- Six of these hold the battery tray of a small quadcopter 42 mm above its floor plate: 3,000 a year.
- Each end meets a flat laminate plate 3 mm thick. An M3 x 8 screw comes through a 3.2 mm hole in it and is tightened to 0.8 N m.
- The tray presses down with 85 N in all at full thrust.
- On two of the six, a printed holder is pushed down from the top end to the floor plate. Its bores are drawn 4.96 mm, print about 0.1 mm smaller still, and must grip 5 mm posts without rattling.
- Used outdoors in damp and vibration; weight counts.

The holder's bores settle the outside at 5 mm, so drawn bar of that size needs no turning along its length. It is cut, faced to 42 mm, chamfered 0.3 mm for the holder to start on, drilled and tapped. Aluminium 6061-T6 keeps it light, and black anodising protects it in the damp.

An 8 mm screw through a 3 mm plate leaves 5 mm in the post. The thread runs 8 mm deep, so the screw never bottoms before it clamps. The 2.5 mm core hole goes right through.

At 0.8 N m a screw pulls with about 1,330 N. The ring left round the thread is 12.6 mm², so it sees 106 MPa, well under the alloy's yield. The 85 N from the tray is small beside that.

The end face bears on only about 7 mm² of laminate, at some 186 MPa. That joint should be checked for lost tension.

The model, in build123d:

```python
"""Post. Tapped M3 at both ends."""

from build123d import *

POST_D = 5
POST_L = 42
POST_THREAD_L = 8  # at each end of a core hole that runs through
POST_CHAMFER = 0.3
M3, M3_PITCH = 3, 0.5
M3_CORE = M3 - M3_PITCH
ON_BASE = (Align.CENTER, Align.CENTER, Align.MIN)

with BuildPart() as post:
    Cylinder(POST_D / 2, POST_L, align=ON_BASE)
    chamfer(post.edges().filter_by(GeomType.CIRCLE), POST_CHAMFER)
    Hole(M3_CORE / 2)
    with Locations((0, 0, 0), (0, 0, POST_L - POST_THREAD_L)):
        Cylinder(M3 / 2, POST_THREAD_L, align=ON_BASE, mode=Mode.SUBTRACT)

result = post.part
```
